An alternator of about 1 t is hoisted in the workshop to be joined to its engine, and needs a lifting point on top of its round frame. The frame is a 5 mm steel shell of 590 mm outside diameter, with a 20 mm wide bar welded under it along the top; measured from the shell's front end, a terminal box begins at 222 mm. A second sling steadies the rear, but the point must bear the whole 9.8 kN, pulled straight up, if that sling goes slack; one is fitted to each of 200 alternators a year.

The pull must not tear at a thin shell. The lug is a flat plate set on edge along the shaft, directly over the bar, so the load goes through the shell into solid steel. At 12 mm thick it stays within the bar's 20 mm width.

Its foot is 110 mm long, to spread the weld, and it tapers to 60 mm at the top, 70 mm up. That length fits ahead of the terminal box. A 35 mm hole at half height takes the hook or shackle and leaves 17.5 mm of plate above it. Tearing out there needs shear on two faces: 9.8 kN / (2 x 17.5 x 12 mm²) = 23 MPa, low enough for jerks and for error in the estimated mass.

S235 welds readily to the frame, and the outline and hole are laser-cut in one go, with no bending or machining.

The part in OpenSCAD (millimetres):

```openscad
// Stator lug. The origin is the middle of its foot, on top of the shell; y is up and z runs along the shaft.

$fn = 96;

FOOT_T = 12;
BORE_D = 35;
eps = 0.01;

// Drawn in (y, z) and extruded along X.
rotate([90, 0, 90])
    difference() {
        translate([0, 0, -FOOT_T / 2])
            linear_extrude(height = FOOT_T)
                polygon([[0, -55], [70, -30], [70, 30], [0, 55]]);

        translate([35, 0, -FOOT_T / 2 - eps])
            cylinder(d = BORE_D, h = FOOT_T + 2 * eps);
    }
```
